- Stiffens the inner edge of a sheet-steel work table beside a robot.
- Datum: the table's underside, Z 0. The top is 3 mm sheet, 750 mm wide and 450 mm deep. Its outer edge has a folded lip; its inner edge is flat, and unsupported between the brackets' flanges.
- Two side brackets carry the table. Their inner faces are 740 mm apart. At the bench, each has a flange that runs 157 mm inward from there under the table's inner edge, which leaves 426 mm of it free.
- The screws that hold the brackets to the bench are driven past this piece. The uppermost are centred at Z −42, with heads 11.4 mm across.
- Worst load: 500 N on the middle of the inner edge.
- Dry, indoors; joined to the table for good.
- 300 a year.

Left alone, the flat edge would be springy: a 100 mm wide strip of the 3 mm top, spanning the 426 mm between the flanges and held at both ends, where the sheet runs on over them, would sag 500×426³ / (192×210,000×100×3³/12) = 4.3 mm. It would not yield: it would see 500×426/8 / (100×3²/6) = 178 MPa, and S235 yields at 235. A rib on edge underneath takes that bending.

It is a plain strip of S235, 740 × 30 × 5 mm, which just fills the space between the brackets and is welded to the top. With 500 N in the middle of its full 740 mm it sees 500×740/4 / (5×30²/6) = 123 MPa and sags 1.8 mm, even without help from the top.

A deeper rib would be stiffer, but the uppermost screw heads begin 36 mm below the table. At 30 mm, the rib leaves the key a free path to them.

The strip is laser-cut, like the sheet round it, and needs no bend or hole. It is powder coated together with the table.

The part in build123d (millimetres):

```python
"""Table rib, drawn lying flat: Y is its height, with Y 0 at the table's underside, and Z its thickness."""

import math
from build123d import *

HEAVY_STEEL = 5
TABLE_HALF = 375
RIB_HEIGHT = 30


def chamfered(points):
    """An outline (r, z); a third figure chamfers that corner."""
    out = []
    for before, p, after in zip(points[-1:] + points[:-1], points, points[1:] + points[:1]):
        for q in (before, after) if len(p) > 2 else ():
            t = p[2] / math.dist(p[:2], q[:2])
            out.append((p[0] + t * (q[0] - p[0]), p[1] + t * (q[1] - p[1])))
        out += [p] * (len(p) == 2)
    return out


def turned(points):
    """The half section of a round piece, as a face to revolve about Z."""
    return Face(Wire.make_polygon([(r, 0, z) for r, z in chamfered(points)]))


def sink(*sets):
    """Cuts the holes into the part that is being built."""
    tools = []
    for h in sets:
        if h.reamed:
            side = [(h.d / 2, h.above), (h.d / 2, -h.depth), (h.d / 2 - 0.1, -h.depth), (h.d / 2 - 0.1, -h.depth - 1)]
        else:
            step, wide = (h.thread_depth, h.thread) if h.thread else (h.sink, h.sink_d * (not h.cone))
            neck = wide or h.d
            side = [(h.sink_d / 2 + h.above, h.above), (neck / 2, (neck - h.sink_d) / 2)] if h.cone else [(neck / 2, h.above)]
            side += [(wide / 2, -step), (h.d / 2, -step)] * bool(wide) + [(h.d / 2, -h.depth)]
        tip = side[-1][1] - side[-1][0] * math.tan(math.radians(20)) * (not h.flat)
        tool = Solid.revolve(turned([(0, h.above), *side, (0, tip)]), 360, Axis.Z)
        tools += [tool.moved(h.plane.location * Location((*p, 0), (0, 0, 37))) for p in h.points]
    add(tools, mode=Mode.SUBTRACT, clean=False)


def rib_outline():
    with BuildSketch() as outline:
        Rectangle(2 * (TABLE_HALF - HEAVY_STEEL), RIB_HEIGHT, align=(Align.CENTER, Align.MAX))
    return outline.sketch


outline = rib_outline()
thick = HEAVY_STEEL
holes = ()

with BuildPart() as flat:
    extrude(outline, thick, dir=(0, 0, 1))
    if holes:
        sink(*holes)

result = flat.part
```
